Each side of a tractor tiller needs a pin for the tractor's lower link, to ISO 730 category 1. We use 800 a year.

- The link's ball fits a 22 mm pin and is 35 mm wide. Leave at least 55 mm between shoulder and linch pin, for the ball and a spacer ring.
- The linch pin needs a 12 mm cross hole.
- The shoulder stands 341.5 mm from the machine's middle.
- The pin is carried by a 20 mm rail, outer face 333 mm from the middle, with an 8 mm plate flat against its inner side. Both have 22.5 mm holes. The pin must clamp the two together and be replaceable.
- Load: 7.5 kN across the pin at the ball, in transport.
- It is used in mud and rain, and the ball rubs on it.

The pin is a cantilever, so bending chooses the steel. With the linch hole 66 mm from the shoulder, the ball's middle can stand 42.5 mm out, or 51 mm from the rail. That gives 7,500 × 51 / (π × 22³ / 32) = 366 MPa. S355 would yield, so it is 42CrMo4, bought quenched and tempered to about 30 HRC, which yields at 650 MPa or more. It is turned from bar, cross-drilled and zinc plated.

The collar is 8.5 mm thick, which is exactly the distance from the rail's face to the shoulder. It is 38 mm across, and bears on the rail when the nut is drawn up.

The pin is bent most at the corners on both sides of the collar. A sharp corner can raise the stress there two or three times, and the jolts of transport can start a crack in it. Even a 1 mm radius would more than double it, to some 800 MPa, so both corners have a 2 mm radius. That holds the factor to about 1.8, which gives 366 × 1.8 = 659 MPa at the rail. This is slightly over the 650 MPa that the steel is sure to bear, so the skin of the corner may yield a little under the full load, while the section as a whole, at 366 MPa, does not.

To clear the radius, the rail's designer is asked for a 2.5 mm chamfer on the pin's hole, on both faces, since the same rail serves either side of the machine. On the link side the radius can hold the ball 2 mm off the shoulder, which still leaves 58 mm up to the linch pin.

Inside the rail the shank is 22 mm. It steps down to an M20 end just where the rail stops, so the rail carries the load and the thread does not. The thread begins 3 mm inside the clamped plate, so the nut seats before it runs out.

The link end is 21.9 mm, for an easy fit in the ball, and tapers over its last 4 mm to find the hole.

The model, in CadQuery:

```python
"""Hitch pin. z = 0 is the rail's outer face, 333 mm from the machine's middle; z runs outward, to the link."""

import cadquery as cq

RAIL_X = 313
RAIL_T = 20
PIN_D = 22
PIN_SPAN = 683
PIN_L = 86
PIN_COLLAR = 38
PIN_CORNER_R = 2  # on both sides of the collar; the rail's hole needs a 2.5 mm chamfer to clear it
LINCH_D = 12
LINCH_AT = 66
PIN_THREAD = 20
PIN_THREAD_L = 29
MAST_T = 8
COLLAR_T, PIN_GRIP = PIN_SPAN / 2 - RAIL_X - RAIL_T, RAIL_T + MAST_T
PIN_END = 3 - PIN_GRIP - PIN_THREAD_L
PIN_OUT = [(PIN_THREAD / 2 - 2, PIN_END), (PIN_THREAD / 2, PIN_END + 2), (PIN_THREAD / 2, 7 - PIN_GRIP), (PIN_D / 2, 8 - PIN_GRIP), (PIN_D / 2, 0), (PIN_COLLAR / 2, 0), (PIN_COLLAR / 2, COLLAR_T),
           (PIN_D / 2 - 0.05, COLLAR_T), (PIN_D / 2 - 0.05, COLLAR_T + PIN_L - 4), (PIN_D / 2 - 3, COLLAR_T + PIN_L)]


# Takes in the two corners at the collar's foot, but not its rim
INSIDE_RIM = PIN_COLLAR / 2 - 1
corners = cq.selectors.BoxSelector((-INSIDE_RIM, -INSIDE_RIM, -1), (INSIDE_RIM, INSIDE_RIM, COLLAR_T + 1), boundingbox=True)

pin = (
    cq.Workplane("XZ")
    .polyline([(0, PIN_END), *PIN_OUT, (0, COLLAR_T + PIN_L)])
    .close()
    .revolve(360, (0, 0, 0), (0, 1, 0))
    .edges(corners)
    .fillet(PIN_CORNER_R)
)
linch_hole = (
    cq.Workplane("XZ", origin=(0, 0, COLLAR_T + LINCH_AT))
    .circle(LINCH_D / 2)
    .extrude(PIN_D, both=True)
)

result = pin.cut(linch_hole)
```
